- Holds a small wheel at the end of a pool robot. The owner turns it by hand to set the robot's path, and it must keep its setting.
- Datum: pool floor, on the steering axis.
- Wheel 35 mm across, 16.4 mm over the hub, on a 4 mm pin, 19 mm up.
- It sits in a pocket 37 mm wide and 46 mm long, with its roof at 41 mm.
- An 8.3 mm bore on the axis leads up to 50 mm. On top stands a coil spring, 8.5 mm high as fitted, which pushes with 39 N against a washer above it, held by a 2.9 mm thread-forming screw.
- A curved slot in the roof, 3.5 mm wide at 10.5 mm radius, allows 20° of turn.
- Up to 45 N on the wheel when the robot is set down.
- Sandy, chlorinated water.
- Yearly need: 600,000.

Friction can hold the setting, because the wheel touches the floor right under the steering axis and has almost no lever to turn the fork. The spring pulls the fork's plate up against the roof: 39 N x 0.2 x about 12 mm gives 0.1 N m, easy for a hand.

I mould it in acetal, which slides without sticking and needs no grease. An 8 mm stem rises to 58.5 mm, where the washer sits, so the spring is held at 8.5 mm. A cored 2.15 mm hole in it takes the screw. A 3 mm peg at 10.5 mm radius runs in the curved slot and stops the turn at both ends.

The plate is 27 x 24 mm. Its half diagonal is 18.1 mm, so it can turn in the pocket's 18.5 mm half width. Two 3 mm cheeks, 17 mm apart, hold the axle in 3.98 mm holes, and the wheel clears the plate by 1.5 mm.

The model, in FreeCAD:

```python
"""Guide fork. It is turned by hand, as far as its peg's slot allows; a spring on its stem draws its plate against the chassis, and holds it there."""

import math
import FreeCAD as App
import Part
from FreeCAD import Vector

LEAST_DRAFT = 0.55
TIGHT = 0.02  # of a pin's plain shank in its cored hole; its knurl stands 0.2 larger
PILOT_D = 2.15
GUIDE_D = 35
GUIDE_ROOF_Z = 41
GUIDE_RISE = 1.5  # the robot rocks 0.7 degrees each way on its side wheels, and the jet presses the leading guide wheel down
GUIDE_Z = GUIDE_D / 2 + GUIDE_RISE
FORK_GAP = 17
FORK_W = 23
FORK_PLATE = 3
AXLE_D = 4
STEM_D = 8
SLEEVE_Z = 50
PEG_R = 10.5
PEG_D = 3
SPRING_FITTED = 8.5
STEM_TOP = SLEEVE_Z + SPRING_FITTED
ALONG = App.Rotation(Vector(1, 0, 0), 90)
ACROSS = App.Rotation(Vector(1, 1, 1), 120)


def slope(degrees):
    return math.tan(math.radians(degrees))


def outline(corners, grow=0.0):
    """A wire from corners (u, v, radius), anticlockwise, grown all round by so much."""
    marks = []
    for before, (u, v, radius), after in zip([corners[-1], *corners], corners, [*corners[1:], corners[0]]):
        a = Vector(u - before[0], v - before[1], 0).normalize()
        b = Vector(after[0] - u, after[1] - v, 0).normalize()
        turn = math.atan2(a.cross(b).z, a.dot(b))
        out, side = Vector(a.y + b.y, -a.x - b.x, 0).normalize(), math.copysign(1, turn)
        tip = Vector(u, v, 0) + out * (grow / math.cos(turn / 2))
        if radius:
            radius += side * grow
        lead = radius * abs(math.tan(turn / 2))
        middle = tip - out * (side * radius * (1 / math.cos(turn / 2) - 1))
        marks.append((tip - a * lead, middle, tip + b * lead, radius))
    edges = []
    for (start, middle, end, radius), following in zip(marks, [*marks[1:], marks[0]]):
        if radius:
            edges.append(Part.Arc(start, middle, end).toShape())
        edges.append(Part.LineSegment(end, following[0]).toShape())
    return Part.Wire(edges)


def mirrored(half):
    """An outline from its right half."""
    return [*half, *((-u, v, radius) for u, v, radius in half[::-1])]


def across(corners):
    """A side outline of (y, z, radius), drawn out across the robot."""
    wire = outline(corners)
    wire.Placement = App.Placement(Vector(-200, 0, 0), ACROSS)
    return Part.Face(wire).extrude(Vector(400, 0, 0))


def two_sided(corners, half):
    """An end outline drawn out both ways along y, with draft from the middle."""
    wires = []
    for y in (half, 0, -half):
        wire = outline(corners, -abs(y) * slope(0.6))
        wire.Placement = App.Placement(Vector(0, y, 0), ALONG)
        wires.append(wire)
    return Part.makeLoft(wires, True, True)


def pilot(mouth, end):
    """The cored hole for a thread-forming screw."""
    depth = mouth - end
    return Part.makeCone(PILOT_D / 2, PILOT_D / 2 + depth * slope(LEAST_DRAFT), depth, Vector(0, 0, end))


def fork(axle, roof):
    """Two cheeks under a plate, and the holes for an axle at that height."""
    inner, outer, under = FORK_GAP / 2, FORK_W / 2, roof - FORK_PLATE
    section = mirrored([
        (inner, under, 1), (inner, axle - 8, 0), (outer, axle - 8, 0),
        (outer, under, 0.8), (outer + 2, under, 0), (outer + 2, roof, 0),
    ])
    side = mirrored([(6.6, axle - 7, 7), (12, under, 0), (12, roof + 1, 0)])
    axle_holes = Part.makeCylinder((AXLE_D - TIGHT) / 2, 40, Vector(-20, 0, axle), Vector(1, 0, 0))
    return two_sided(section, 13).common(across(side)).cut(axle_holes)


stem = Part.makeCylinder(STEM_D / 2, STEM_TOP - GUIDE_ROOF_Z + 1, Vector(0, 0, GUIDE_ROOF_Z - 1))
stem = stem.makeChamfer(0.3, [e for e in stem.Edges if e.CenterOfMass.z > STEM_TOP - 0.01])
peg = Part.makeCylinder(PEG_D / 2, 6, Vector(PEG_R, 0, GUIDE_ROOF_Z - 1))

guide_fork = fork(GUIDE_Z, GUIDE_ROOF_Z).fuse(stem)
guide_fork = guide_fork.cut(pilot(STEM_TOP, GUIDE_ROOF_Z))
guide_fork = guide_fork.fuse(peg).removeSplitter()

result = guide_fork
Part.show(result)
```
